A robot fingertip presses on things with up to about 8 N and needs a soft, renewable surface over its rigid bone. From the joint axis (z along the finger, y to the back), the bone is 11.4 mm wide, narrowing beyond 24 mm to 8.4 mm at its end, and its side outline runs through (-4, 5), (5.6, 5), (5.6, 22), (-6.4, 42), (-12, 38.4) and (-5.4, 23). A nail 10 mm wide and 9.5 mm long stands on its back at (-3, 40.2), leaning 31° toward the palm. The neighbouring link's cheeks, 8.3 mm in radius, turn about the same axis from -15° to 107°. With the finger straight, that link's bone reaches y = -6.2 on the palm side behind the axis, and the skin over it about y = -8. Fingers may be 22 mm wide and the tip may reach 50 mm from the axis. Make 150 a year for indoor use, fitted by hand without glue.

The skin has to yield under a few newtons, not slip, and stretch over a bone that is bent and carries a nail. Moulded silicone does all three; it is formed round a core, off which it is peeled.

The hollow follows the bone but is 0.15 mm smaller on each side, so the skin grips. The nail stands through an opening in the back and locks it against being pulled off.

Outside, the tip is a run of ovals up to 17.8 mm wide that ends 45 mm from the axis. The wall is uneven on purpose: about 4 to 5 mm on the palm side, where the finger pinches, and about 2.5 mm or more at the sides. The root is hollowed to 8.8 mm radius, which leaves 0.5 mm to the turning cheeks. That hollow alone would stop the finger short of its full bend: from about 90° the palm edge of the root would run into the neighbouring link's bone, and at 107° it would overlap it by about 2 mm. So the root is cut back to 14 mm from the axis wherever it lies more than 3.5 mm to the palm side. At 107° its palm edge then stands at y = -8.6 on that link, clear of the bone and about 0.5 mm clear of the skin. This bares about 5 mm more of the fingertip's bone next to the joint, short of where the finger pinches.

The part in CadQuery (millimetres):

```python
"""Finger distal skin."""

import math
import cadquery as cq

SKIN_GRIP = 0.3
SWING_PLAY = 0.5
PALM_CUT_Y, PALM_CUT_R = -3.5, 14  # beyond this y the root ends so far from the axis, clear of the neighbouring link at the full bend
TIP_CORE_W = 11.4
TIP_CORE_R = 1.6
TIP_CHEEK = 8.3
TIP_ROWS = [(6, 8.5, -6.2, 7.8, 3.6), (8.5, 8.9, -7.2, 8.2, 3.4), (16, 8.6, -8.6, 8.4, 3), (22.5, 8.1, -8.4, 7.6, 2.7), (26.5, 8, -11.2, 5.9, 2.6),
            (31, 8.1, -14, 2.7, 2.6), (36, 7.9, -15.2, -0.8, 2.6), (40.5, 6.8, -14.2, -3.6, 2.5), (43.5, 4.6, -12.4, -5.6, 2.3), (45, 1, -9.4, -8.2, 2)]
TIP_CORE = [(-4, 5), (5.6, 5), (5.6, 22, 12), (-6.4, 42, 1.9), (-12, 38.4, 1.9), (-5.4, 23, 8)]
NAIL = (-3, 40.2, 31, 10, 9.5)  # y, z, lean, width, length
NAIL_T, NAIL_CROWN_R, NAIL_BLUNT = 3.4, 12, 0.6
FAR = 150


def polar(r, angle):
    return r * math.cos(math.radians(angle)), r * math.sin(math.radians(angle))


def outline(*corners):
    """A closed outline in the YZ plane through corners (y, z) or (y, z, radius)."""
    face = cq.Face.makeFromWires(cq.Wire.makePolygon([cq.Vector(0, c[0], c[1]) for c in corners], close=True))
    for y, z, *radius in corners:
        if radius:
            corner = min(face.Vertices(), key=lambda p: (p.Center() - cq.Vector(0, y, z)).Length)
            face = face.fillet2D(radius[0], [corner])
    return face.outerWire()


def eased(rows, count):
    """Rows at even steps, on curves that pass through the given ones without overshooting them."""
    steps = [math.hypot(b[0] - a[0], max(abs(v - u) for u, v in zip(a[1:-1], b[1:-1]))) for a, b in zip(rows, rows[1:])]
    rates = [[(v - u) / h for u, v in zip(a, b)] for a, b, h in zip(rows, rows[1:], steps)]
    slopes = [rates[0], *([2 * p * q / (p + q) if p * q > 0 else 0 for p, q in zip(a, b)] for a, b in zip(rates, rates[1:])), rates[-1]]
    out = []
    for i in range(count):
        s, k = i * sum(steps) / (count - 1), 0
        while k < len(steps) - 1 and s > steps[k]:
            s, k = s - steps[k], k + 1
        t, h = s / steps[k], steps[k]
        out.append([(1 + 2 * t) * (1 - t) ** 2 * a + t * (1 - t) ** 2 * h * p + t * t * (3 - 2 * t) * b + t * t * (t - 1) * h * q
                    for a, b, p, q in zip(rows[k], rows[k + 1], slopes[k], slopes[k + 1])])
    return out


def oval_body(rows, count):
    """A loft through ovals: z, half width, front, back, fullness (2 is an ellipse)."""
    def oval(z, half, y0, y1, n):
        rim = [(c / (k := (abs(c) ** n + abs(s) ** n) ** (1 / n)), s / k) for c, s in (polar(1, 15 * i) for i in range(13))]
        pace = (y1 - y0) / 2 * math.radians(15)
        edges = []
        for side in (1, -1):
            points = [cq.Vector(side * half * u, (y0 + y1) / 2 + side * (y1 - y0) / 2 * v, z) for u, v in rim]
            tangents = [cq.Vector(0, side * pace, 0), cq.Vector(0, -side * pace, 0)]
            edges.append(cq.Edge.makeSpline(points, tangents=tangents, parameters=list(range(13)), scale=False))
        return cq.Wire.assembleEdges(edges)
    return cq.Workplane(obj=cq.Solid.makeLoft([oval(*row) for row in eased(rows, count)]))


def tip_core(grip):
    """The bone of a fingertip with its nail; the skin's hollow is smaller by grip."""
    y, z, lean, width, length = NAIL
    less = grip / 2
    crown = cq.Workplane("XY").center(0, 0.5 - NAIL_CROWN_R).circle(NAIL_CROWN_R).extrude(FAR / 2, both=True)
    plate = (
        cq.Workplane("XZ", origin=(0, 1, 0))
        .rect(width - grip, length - grip)
        .extrude(1 + NAIL_T - less)
        .edges("|Y")
        .fillet(length * 0.4 - less)
        .intersect(crown)
        .rotate((0, 0, 0), (1, 0, 0), lean)
        .translate((0, y, z))
    )
    root, end = TIP_CORE_W / 2 + 2 - less, width / 2 - 0.8 - less
    narrowing = (
        cq.Workplane("XZ")
        .polyline([(-root, 0), (root, 0), (end, z + 2), (-end, z + 2)])
        .close()
        .extrude(FAR / 2, both=True)
    )
    core = (
        cq.Workplane("YZ")
        .newObject(outline(*TIP_CORE).offset2D(-less, "intersection"))
        .toPending()
        .extrude(TIP_CORE_W - grip)
        .translate((-(TIP_CORE_W - grip) / 2, 0, 0))
        .edges("<X or >X")
        .filter(lambda e: e.Center().z > TIP_CORE[0][1] + 1)
        .fillet(TIP_CORE_R - less)
        .intersect(narrowing)
        .union(plate)
    )
    top = core.val().BoundingBox().zmax - NAIL_BLUNT
    return core.cut(cq.Workplane("XY", origin=(0, 0, top)).rect(FAR, FAR).extrude(FAR))


def tip_form():
    """The fingertip's skin from outside, hollowed at its root for the fork's cheeks, and cut back on the palm side for the full bend."""
    cheeks = cq.Workplane("YZ").circle(TIP_CHEEK + SWING_PLAY).extrude(FAR / 2, both=True)
    palm_cut = (
        cq.Workplane("YZ")
        .moveTo(-PALM_CUT_R, 0)
        .lineTo(PALM_CUT_Y, 0)
        .lineTo(PALM_CUT_Y, math.sqrt(PALM_CUT_R**2 - PALM_CUT_Y**2))
        .threePointArc(polar(PALM_CUT_R, 150), (-PALM_CUT_R, 0))
        .close()
        .extrude(FAR / 2, both=True)
    )
    return oval_body(TIP_ROWS, 26).cut(cheeks).cut(palm_cut)


result = tip_form().cut(tip_core(SKIN_GRIP))
```
